Five million closures a year are needed for a polypropylene culture tube that must breathe during growth and seal afterwards. Depths are below the tube's rim.

1. Mouth: 15.0 mm bore at 1.7 mm, with a 0.5 mm lead-in. The rim is 16.8 mm outside, with a 0.2 mm edge radius.
2. Neck thread: three right-hand ridges, 6 mm lead, 45° flanks, 17.8 mm crests 0.55 mm wide before rounding, starting 10.1 mm down, at 90, 210 and 330°, and climbing 540°.
3. Collar: 18.5 mm across, 0.6 mm thick, centred 11.5 mm down.
4. Half a turn back from sealed, air passes and the closure bears a 5 N pull.
5. Gloved fingers feel both states, and it feels sealed only once it is. They push with at most 25 N each.
6. Sealed, it holds 0.3 bar, also at -80 °C.
7. Tubes stand at 24 mm pitch.
8. The moulds can't have rotating cores.

With no rotating core, the closure has to stretch off its mould, so it is injection moulded in high-density polyethylene. Its thread overlaps the neck's by just 0.35 mm a side, which keeps the stretch to 5 or 6%.

Half a turn lifts it 3 mm. The ring plug is 2.4 mm deep, so air then passes over the rim. When sealed, a 15.15 mm bead sits 0.15 mm tight in the mouth. Frost slackens that fit, so a 45° cone in the roof's corner also closes on the rim's outer edge and tightens as it shrinks.

Three lugs in the skirt give the feel. Each has two crests that bite the collar by 0.2 mm a side. The lower one clicks before the breathing position, where the collar lies in a 1.4 mm notch. The upper one passes 0.7 mm before the stop, after the bead is in its seat.

Ribs give grip within 22.2 mm overall.

The model, in FreeCAD:

```python
"""Cap, open end down on z = 0; sealed, the tube's rim lies at z = 17.2, under the roof.

TUBE_L, SEAT_Z, COLLAR_Z and THREAD_Z are heights above the tube's foot, with its rim at 100.
"""

import FreeCAD as App
import Part
from FreeCAD import Vector
from math import cos, radians, sin, sqrt, tan

TUBE_D = 16.8
TUBE_L = 100
SEAT_Z = 98.3
LEAD_IN, RIM_R = 0.5, 0.2
DIMPLE_D, DIMPLE_DEPTH, GATE_D, PIP_H = 3, 0.25, 1, 0.15  # the gate's pip lies sunk in a dimple
COLLAR_Z = 88.5
COLLAR_D = 18.5
BLEND = 0.25
STARTS, PITCH, THREAD_Z, THREAD_AT = 3, 2, 89.9, 90
NECK_TURN = 540  # from collar to rim, so that its crests square the skirt before the cap's thread arrives
NECK_CREST_D, CAP_CREST_D = 17.8, 17.1
FLANK, CREST_R, RIDGE_H, THREAD_PLAY, FLANK_GAP = 45, 0.4, 0.65, 0.2, 0.01
CLICK_TURN = 42
VENT_TURN = 180
CATCH_TURN = 270
CAP_D, CAP_H, CAP_R, CAP_DRAFT = 20, 18.5, 0.9, 1.8
FLANGE_D, FLANGE_H = 22.2, 1.4
RIBS, RIB_AT = 12, 23  # long and short in turn, one on each corner of the flange
RIB_W, RIB_H, RIB_R, RIB_DRAFT = 1.1, 0.4, 0.3, 0.5
LONG_RIB_TOP, SHORT_RIB_TOP, RIB_NOSE = 17.1, 12.6, 0.6
ROOF, GROOVE_D = 1.3, 17.9
SKIRT_BORE, STEP_Z, STEP_H, CORE_DRAFT = 19, 6.3, 0.7, 0.8
PLUG_D, PLUG_BORE, PLUG_H = 14.8, 13.2, 2.4
BEAD_D, BEAD_LAND, BEAD_BACK, BEAD_RAMP = 15.15, 0.3, 0.6, 12  # the seal, 0.15 tight in the mouth
CONE_BITE = 0.03  # a second seal in the roof's corner, on the rim's outer edge: frost slackens the plug and tightens this
LUGS, LUG_AT, LUG_ARC, NOTCH_W = 3, 90, 18, 1.4
LUG_H, LUG_R, LUG_RAMP, LUG_FLAT = 0.5, 0.8, 30, 0.05
LUG_BITE, LAND_BITE = 0.2, 0.06  # on the collar: the two crests that click, and the land between them, which only drags
LEAD = STARTS * PITCH
ROOF_Z = CAP_H - ROOF
CAP_Z = TUBE_L - ROOF_Z
CAP_THREAD_Z = THREAD_Z - CAP_Z + LEAD * (NECK_TURN - CATCH_TURN) / 360 - (PITCH - THREAD_PLAY) / 2 - FLANK_GAP  # it bears under the neck's ridge
FIRST_CLICK_Z = COLLAR_Z - CAP_Z - LEAD * VENT_TURN / 360 - NOTCH_W / 2  # vented, the collar lies in the notch above this crest
SECOND_CLICK_Z = COLLAR_Z - CAP_Z - LEAD * CLICK_TURN / 360  # the bead is in its seat before the collar gets here
ORIGIN, X_DIR, Z_DIR = Vector(0, 0, 0), Vector(1, 0, 0), Vector(0, 0, 1)


def slope(angle):
    return tan(radians(angle))


def skirt_r(z):
    return CAP_D / 2 + (CAP_H - z) * slope(CAP_DRAFT)


def outline(points, corners=(), radius=0):
    """A closed wire through the points, rounded at the corners with the given indices."""
    ends = []
    for i, p in enumerate(points):
        if i in corners:
            before = (points[i - 1] - p).normalize()
            after = (points[(i + 1) % len(points)] - p).normalize()
            inward = (before + after).normalize()
            half = before.getAngle(after) / 2
            reach = radius / tan(half)
            ends.append((p + before * reach, p + inward * (radius / sin(half) - radius), p + after * reach))
        else:
            ends.append((p,))
    edges = []
    for i, corner in enumerate(ends):
        edges.append(Part.LineSegment(ends[i - 1][-1], corner[0]).toShape())
        if len(corner) == 3:
            edges.append(Part.Arc(*corner).toShape())
    return Part.Wire(edges)


def polar(shape, count, start):
    """Copies of a shape, evenly spaced round the Z axis."""
    return [shape.rotated(ORIGIN, Z_DIR, start + i * 360 / count) for i in range(count)]


def ridge(crest_r, foot_r, turn):
    """One start of the thread, rising from z = 0 on +X; its foot lies in the wall and its ends are rounded."""
    crest_w = (PITCH - THREAD_PLAY) / 2 - (NECK_CREST_D - CAP_CREST_D) / 2 * slope(FLANK)
    foot_w, rise = crest_w + 2 * RIDGE_H * slope(FLANK), LEAD * turn / 360
    section = outline([Vector(foot_r, 0, -foot_w / 2), Vector(crest_r, 0, -crest_w / 2),
                       Vector(crest_r, 0, crest_w / 2), Vector(foot_r, 0, foot_w / 2)], (1, 2), CREST_R)
    nose = Part.Face(section).revolve(Vector(foot_r, 0, 0), Vector(0, 0, foot_r - crest_r), 90)
    helix = Part.Wire(Part.makeHelix(LEAD, rise, crest_r).Edges)
    start = helix.makePipeShell([section], True, True)
    end = App.Placement(Vector(0, 0, rise), App.Rotation(Z_DIR, turn) * App.Rotation(X_DIR, 180))
    return start.fuse([nose, nose.transformed(end.toMatrix())], 1e-4)


def dimple():
    """The hollow round a gate, above z = 0, with the pip standing in it."""
    hollow = Part.makeCone(DIMPLE_D / 2, DIMPLE_D / 2 - 2 * DIMPLE_DEPTH, DIMPLE_DEPTH)
    return hollow.cut(Part.makeCylinder(GATE_D / 2, PIP_H, Vector(0, 0, DIMPLE_DEPTH - PIP_H)))


def rib(top):
    """A grip rib on +X, half sunk in the skirt; it narrows upward and its nose slopes into the wall."""
    sections = []
    for z, size in ((FLANGE_H / 2, 1), (top - RIB_NOSE, 1), (top, 0.5)):
        x, h = skirt_r(z), RIB_H * size
        w = (RIB_W / 2 - z * slope(RIB_DRAFT)) * size
        sections.append(outline([Vector(x - h, -w, z), Vector(x + h, -w, z), Vector(x + h, w, z), Vector(x - h, w, z)],
                                (0, 1, 2, 3), RIB_R * size))
    return Part.makeLoft(sections, True, True)


def flange():
    """The twelve-sided foot of the skirt, drafted upward."""
    sections = []
    for z in (0, FLANGE_H):
        r = FLANGE_D / 2 - z * slope(CAP_DRAFT) / cos(radians(180 / RIBS))
        angles = [radians(RIB_AT + i * 360 / RIBS) for i in range(RIBS)]
        sections.append(outline([Vector(r * cos(a), r * sin(a), z) for a in angles]))
    return Part.makeLoft(sections, True, True)


def hump(bite, low, high):
    """Part of a lug's section: it bites on the collar between two heights, and ramps into the wall at both ends."""
    top = high - low + LUG_FLAT + 2 * LUG_R * slope(LUG_RAMP / 2)
    foot = top + 2 * LUG_H / slope(LUG_RAMP)
    r, z = COLLAR_D / 2 - bite, (low + high) / 2
    return Part.Face(outline([Vector(r + LUG_H, 0, z - foot / 2), Vector(r, 0, z - top / 2),
                              Vector(r, 0, z + top / 2), Vector(r + LUG_H, 0, z + foot / 2)], (1, 2), LUG_R))


def lug():
    """A catch in the skirt; from below: the first click's crest, the vent's notch, a low land, the second click's crest."""
    humps = [hump(LUG_BITE, FIRST_CLICK_Z, FIRST_CLICK_Z), hump(LAND_BITE, FIRST_CLICK_Z + NOTCH_W, SECOND_CLICK_Z),
             hump(LUG_BITE, SECOND_CLICK_Z, SECOND_CLICK_Z)]
    solids = [h.revolve(ORIGIN, Z_DIR, LUG_ARC) for h in humps]
    return solids[0].fuse(solids[1:]).removeSplitter()


def cap_room():
    """The hollow of the cap, with the plug, the thread and the lugs standing in it."""
    cap_ridge, catch = ridge(CAP_CREST_D / 2, CAP_CREST_D / 2 + RIDGE_H, CATCH_TURN), lug()
    cone_r = TUBE_D / 2 - (2 - sqrt(2)) * RIM_R - CONE_BITE  # where the 45 degree cone, which meets the rim's radius, leaves the roof
    bead_z, nose_z, draft = SEAT_Z - CAP_Z, ROOF_Z - PLUG_H, slope(CORE_DRAFT)
    nose_r = BEAD_D / 2 - (bead_z - BEAD_LAND / 2 - nose_z) * slope(BEAD_RAMP)
    section = outline([
        # Skirt with its lead-in, stepped in to the thread's root, and the cone under the roof
        Vector(0, 0, 0),
        Vector(SKIRT_BORE / 2 + LEAD_IN, 0, 0),
        Vector(SKIRT_BORE / 2, 0, LEAD_IN),
        Vector(SKIRT_BORE / 2 - STEP_Z * draft, 0, STEP_Z),
        Vector(GROOVE_D / 2 + (ROOF_Z - STEP_Z - STEP_H) * draft, 0, STEP_Z + STEP_H),
        Vector(GROOVE_D / 2, 0, ROOF_Z - GROOVE_D / 2 + cone_r),
        Vector(cone_r, 0, ROOF_Z),
        # Ring plug with its ramp and bead
        Vector(PLUG_D / 2, 0, ROOF_Z),
        Vector(PLUG_D / 2, 0, bead_z + BEAD_BACK),
        Vector(BEAD_D / 2, 0, bead_z + BEAD_LAND / 2),
        Vector(BEAD_D / 2, 0, bead_z - BEAD_LAND / 2),
        Vector(nose_r, 0, nose_z),
        Vector(PLUG_BORE / 2 + PLUG_H * draft, 0, nose_z),
        Vector(PLUG_BORE / 2, 0, ROOF_Z),
        Vector(0, 0, ROOF_Z),
    ], (7, 13), BLEND)
    room = Part.Face(section).revolve(ORIGIN, Z_DIR, 360)
    cap_ridge = cap_ridge.translated(Vector(0, 0, CAP_THREAD_Z))
    room = room.cut(polar(cap_ridge, STARTS, THREAD_AT + NECK_TURN - CATCH_TURN))
    return room.cut(polar(catch, LUGS, LUG_AT - LUG_ARC / 2))


room, gate, long_rib, short_rib = cap_room(), dimple(), rib(LONG_RIB_TOP), rib(SHORT_RIB_TOP)
section = outline([Vector(0, 0, 0), Vector(skirt_r(0), 0, 0), Vector(CAP_D / 2, 0, CAP_H), Vector(0, 0, CAP_H)], (2,), CAP_R)
cap = Part.Face(section).revolve(ORIGIN, Z_DIR, 360)
ribs = polar(long_rib, RIBS // 2, RIB_AT) + polar(short_rib, RIBS // 2, RIB_AT + 360 / RIBS)
cap = cap.fuse([flange()] + ribs).removeSplitter()
cap = cap.cut(room)
cap = cap.cut(gate.rotated(ORIGIN, X_DIR, 180).translated(Vector(0, 0, CAP_H)))  # gate in the roof

result = cap
Part.show(result)
```
